Background: a generator's lifting eye is a steel plate that rises through a slot in the sheet roof. Rain must not follow it down onto the machinery.

Measured from the centre of the slot, at the roof's top face:
- The slot is 26 x 165, in flat painted steel sheet.
- The eye is 20 thick and 147 wide at the roof. It narrows by 1 for every 2 of height, and its rounded head is 120 wide.
- Eye and roof are separate structures, and may shift by a millimetre or so against each other when the set is lifted.
- The seal goes on last, from above, over the head of the eye.
- It lives outdoors in sun, rain and frost for years.
- Yearly need: 300.

The seal has to grip the eye yet lie flat on the roof, and give when the two move. A flat piece of soft rubber can do all three, if its lip is long enough to turn up against the steel. EPDM stands sunlight, ozone and frost.

The opening is 10 x 135 with fully rounded ends, against the eye's 20 x 147 at the roof. As the seal is pushed down, 5 of lip turns up against the steel along each side, and 6 at each end. The opening's edge is 281 long and the head is 280 round, so it spreads over the head almost unstretched. At the roof the eye is 334 round, and the edge stretches by 19% at most, which soft EPDM bears. Round ends leave no corner for a tear to start from.

An opening of 19 x 145 would slip on more easily, but it leaves too little lip. Its lip would be pressed by 0.5 on each side and by 1 at most at each end, so when eye and roof shift by 1, a gap of about 0.5 would open along one side and let the rain in. Of a lip of 5, a shift of 1 still leaves 4 on that side, and the lip follows the steel.

Outside it measures 70 x 210. That covers the 26 x 165 slot with 22 mm to spare on every side, enough for a band of adhesive. The corners have a radius of 15, because square ones lift first.

With a thickness of 3 and no features in height, it is die-cut from sheet. A moulded boot would need its own mould for 300 a year.

The part in CadQuery (millimetres):

```python
"""Eye gasket."""

import cadquery as cq

RUBBER_T = 3
EYE_W = 180
EYE_T = 20

result = (
    cq.Workplane("XY")
    .rect(EYE_T + 50, EYE_W + 30)
    .extrude(RUBBER_T)
    .edges("|Z")
    .fillet(15)
    .cut(cq.Workplane("XY").slot2D(EYE_W - 45, EYE_T / 2, 90).extrude(RUBBER_T))  # stretched over the eye, its lip turns up
)
```
